This piece joins the trunk of a two-wheeled balancing robot to its legs, and passes oil at 21 MPa and its return from the waist to both hips. Datum: middle of the hip axis, x across, y back, z up.

- Hip spindles: 68 mm flanges seated at x = ±81, six M8 on a 54 mm circle, one of them straight above the axis, a 6 mm dowel on the same circle 30 degrees in front of that one, oil ports at y = ±5.5. Each brings up to 267 N m.
- Waist spindle: 25 mm, along x at z = 95, ring channels at x = ±5, held by an M4 set screw from behind at x = -15.6. The trunk's fork straddles it: cheeks 38 apart, floor at least 32 from the axis with 5.5 mm corners, open in front.
- Waist link: 10 mm pin in a 12 x 20 bush at y = -43.8, z = 84.5; plates 27.4 apart; 6.6 kN.
- Inertial unit in front, centred: four M3 at 58 x 22.
- Covers: M4 at x = ±71, y = ±38.

We need two a year.

The block must be stiff, oil-tight and accurate between two axes, and only two are needed a year, so I mill it from 7075-T6 and anodise it.

The hip part is a bar 168 long and 76 square with 28 mm corner radii. Recesses 3 deep centre the flanges. At 267 N m each M8 screw sees 267 / (6 × 0.027) = 1.6 kN of shear.

The brief's dowel sits midway between two screws. On its own it lets a left spindle on to the right end too, turned 60 degrees; the oil ports then miss the block's by 5.5 mm, and oil escapes at 21 MPa. So each end has a second dowel, 4 x 10, on the same circle but 30 degrees behind the top screw, at y = 13.5, z = 23.4. It stands out 5 mm, and holds the wrong spindle that far off its seat. It is thinner because a second one of 6 mm would make both ends alike. I ask the spindles' designer for a hole to take it, 4.5 wide and 6 deep: loose, so that the 6 mm dowel alone sets how the spindle is turned. Without that hole a spindle doesn't seat on its own end either, so both spindles must have it before the 4 mm dowels are pressed in.

Two 6 mm oil ways run the bar's whole length. Two risers, drilled from above and below and plugged, cross the waist bore at its channels. Ramped grooves there let the spindle's O-rings pass unharmed.

Pockets in front and behind leave a 28 mm web, with 5.5 mm of metal beside the oil ways. The front one takes the inertial unit.

The waist lug is 37.6 wide, 0.2 clear of each cheek. Its top corners stay 25.7 from the axis, short of the fork floor's rounding. The link's ear is 27 wide.

The model, in FreeCAD:

```python
"""Pelvis."""

import math
import FreeCAD as App
import Part
from FreeCAD import Vector

WAIST_UP = 95  # hip axis to waist axis
PELVIS_LEAN = 10
SLOT = 19
PLUGS = {6: 6.5, 8: 8.5, 10: 11}  # ball expander plugs: diameter, length
DOWELS = {4: 10, 6: 16}
BUSH_D = 12
EYE_R = 9.5
BLADE = 13.5
WAIST_CRANK = 45
WAIST_PHASE = 113.5
SPINDLE_D = 25
RELIEF_DEPTH, RELIEF_FLOOR, RELIEF_RAMP = 0.6, 4.4, 1  # ports open into a ramped groove, so that no seal rides over their edges
STATIC_PITCH = 10
SET_SCREW_AT = -15.6
SCALLOP_D = 16
SEAL_LEAD = 1
HIP_FACE = 81
HIP_FLANGE = 68
HIP_PCD = 54
PELVIS_HALF = 84
PELVIS_SIDE = 38
PELVIS_GALLERY = 5.5
PELVIS_SCREW = 71
X, Y, Z = Vector(1, 0, 0), Vector(0, 1, 0), Vector(0, 0, 1)


def polar(radius, degrees):
    """A point in the YZ plane, its angle counted from y towards z."""
    return Vector(0, radius * math.cos(math.radians(degrees)), radius * math.sin(math.radians(degrees)))


def oblong(corner, size, radius, along):
    """A box with its edges parallel to `along` rounded."""
    box = Part.makeBox(size[0], size[1], size[2], corner)
    edges = [e for e in box.Edges if abs((e.Vertexes[1].Point - e.Vertexes[0].Point).dot(along)) > 1e-6]
    return box.makeFillet(radius, edges)


def belt(circles, half):
    """The slab inside a belt that runs counter-clockwise round circles (y, z, radius), `half` thick to each side; a negative radius is a hollow."""
    runs = []
    for (ya, za, ra), (yb, zb, rb) in zip(circles, circles[1:] + circles[:1]):
        span = math.hypot(yb - ya, zb - za)
        out = math.degrees(math.atan2(zb - za, yb - ya) - math.acos((ra - rb) / span))
        runs.append((Vector(-half, ya, za) + polar(ra, out), Vector(-half, yb, zb) + polar(rb, out), out))
    edges = []
    for k, (y, z, r) in enumerate(circles):
        before, after = runs[k - 1], runs[k]
        turn = (after[2] - before[2]) % 360 - (360 if r < 0 else 0)
        middle = Vector(-half, y, z) + polar(r, before[2] + turn / 2)
        edges.append(Part.Arc(before[1], middle, after[0]).toShape())
        edges.append(Part.LineSegment(after[0], after[1]).toShape())
    return Part.Face(Part.Wire(edges)).extrude(X * (2 * half))


def turned(at, along, profile):
    """A piece turned from its half section (radius, z), with z set along `along`."""
    points = [Vector(r, 0, z) for r, z in profile]
    piece = Part.Face(Part.makePolygon(points + points[:1])).revolve(Vector(0, 0, 0), Z, 360)
    piece.Placement = App.Placement(at, App.Rotation(Z, along))
    return piece


PITCHES = {3: 0.5, 4: 0.7, 5: 0.8, 6: 1, 8: 1.25}
POINT = 0.5 / math.tan(math.radians(59))  # a drill's point, in diameters


def sunk(at, along, d, depth, lead):
    """A flat-bottomed or through bore with a chamfered mouth."""
    r = d / 2
    return turned(at, along, [(0, 0), (r + lead, 0), (r, lead), (r, depth), (0, depth)])


def tapped(at, along, size, engaged):
    pitch = PITCHES[size]
    core = round(size - pitch - 0.001, 1)
    threaded = round(engaged + 1.5 * pitch + 0.05, 1)
    depth = round(threaded + 1.5 * pitch + 0.2, 1)
    return turned(at, along, [(0, 0), (size / 2, 0), (size / 2, threaded), (core / 2, threaded), (core / 2, depth), (0, depth + POINT * core)])


def gallery(at, along, d, depth):
    """An oil drilling, and the step at its mouth on which an expander plug is set."""
    size = min(size for size in PLUGS if size > d + 0.5)
    step = PLUGS[size]
    return turned(at, along, [(0, 0), (size / 2, 0), (size / 2, step), (d / 2, step + POINT * (size - d)), (d / 2, depth), (0, depth + POINT * d)])


def relief(at, along, d=SPINDLE_D):
    r, floor = d / 2, RELIEF_FLOOR / 2
    half = [(0, floor + RELIEF_RAMP), (r, floor + RELIEF_RAMP), (r + RELIEF_DEPTH, floor)]
    return turned(at, along, half + [(u, -z) for u, z in reversed(half)])


def scallop(at, along, toward):
    """A relief on one side of a spindle's bore only: the seals pass a set screw's hole untouched, and the rest of the land still carries the spindle."""
    return relief(at + toward * ((SPINDLE_D - SCALLOP_D) / 2), along, SCALLOP_D)


def dowel_seat(at, along, d):
    """Half of the dowel is pressed in here."""
    r, depth, lead = d / 2, DOWELS[d] / 2, 0.3
    pilot = round(d - 0.3, 1)
    return turned(at, along, [(0, 0), (r + lead, 0), (r, lead), (r, depth), (pilot / 2, depth), (0, depth + POINT * pilot)])


IMU_HOLES = [(x, z) for x in (-29, 29) for z in (-11, 11)]
STATIC_CHANNELS = (-STATIC_PITCH / 2, STATIC_PITCH / 2)
HIP_BOLTS = [polar(HIP_PCD / 2, 90 + 60 * k) for k in range(6)]
HIP_DOWEL = polar(HIP_PCD / 2, 120)  # 30 degrees before the top screw: it sets how a spindle is turned
HIP_KEY = polar(HIP_PCD / 2, 60)  # a thinner dowel, as far behind the top screw: it keeps each spindle to its own side
WAIST_TIP = Vector(0, -WAIST_CRANK * math.sin(math.radians(WAIST_PHASE - PELVIS_LEAN)), WAIST_UP + WAIST_CRANK * math.cos(math.radians(WAIST_PHASE - PELVIS_LEAN)))
LUG_R, IMU_FLOOR = 22, 14

holes = [
    sunk(Vector(0.2 - SLOT, 0, WAIST_UP), X, SPINDLE_D, 2 * SLOT - 0.4, SEAL_LEAD),
    sunk(WAIST_TIP + X * BLADE, X * -1, BUSH_D, 2 * BLADE, 0.5),
    Part.makeCylinder(4 / 2, LUG_R - 11, Vector(SET_SCREW_AT, LUG_R, WAIST_UP), Y * -1),
]
for j in (-1, 1):
    holes.append(Part.makeCylinder(6 / 2, 2 * HIP_FACE, Vector(-HIP_FACE, j * PELVIS_GALLERY, 0), X))
for s in (-1, 1):
    face, inward = X * (s * HIP_FACE), X * -s
    holes.append(sunk(X * (s * PELVIS_HALF), inward, HIP_FLANGE, PELVIS_HALF - HIP_FACE, 0.5))
    holes += [tapped(face + p, inward, 8, 13) for p in HIP_BOLTS]
    holes.append(gallery(Vector(s * STATIC_PITCH / 2, s * PELVIS_GALLERY, WAIST_UP + LUG_R), Z * -1, 5.2, 70))
    holes.append(gallery(Vector(s * STATIC_PITCH / 2, s * PELVIS_GALLERY, -PELVIS_SIDE), Z, 6, 90))
    holes.append(dowel_seat(face + HIP_DOWEL, inward, 6))
    holes.append(dowel_seat(face + HIP_KEY, inward, 4))
holes += [relief(Vector(x, 0, WAIST_UP), X) for x in STATIC_CHANNELS]
holes.append(scallop(Vector(SET_SCREW_AT, 0, WAIST_UP), X, Y))
holes += [tapped(Vector(x, -IMU_FLOOR, z), Y, 3, 3) for x, z in IMU_HOLES]
holes += [tapped(Vector(i * PELVIS_SCREW, j * PELVIS_SIDE, 0), Y * -j, 4, 7) for i in (-1, 1) for j in (-1, 1)]

side, top = PELVIS_SIDE, WAIST_UP + LUG_R
pelvis = oblong(Vector(-PELVIS_HALF, -side, -side), (2 * PELVIS_HALF, 2 * side, 2 * side), 28, X)
pelvis = pelvis.fuse(belt([(-10, 10, 28), (10, 10, 28), (LUG_R + 20, 52, -20), (9, top - 13, 13), (-9, top - 13, 13), (-LUG_R - 20, 52, -20)], SLOT - 0.2)).removeSplitter()
pelvis = pelvis.fuse(belt([(-9, top - 13, 13), (-42, WAIST_UP + 12, -10), (WAIST_TIP.y, WAIST_TIP.z, EYE_R), (-LUG_R - 10, WAIST_UP - 31, -10), (5 - LUG_R, WAIST_UP - 38, 5)], BLADE)).removeSplitter()
for y in (IMU_FLOOR, -IMU_FLOOR - 30):
    pelvis = pelvis.cut(oblong(Vector(-58, y, -21), (116, 30, 42), 7, Y))
pelvis = pelvis.cut(holes).removeSplitter()

result = pelvis
Part.show(result)
```
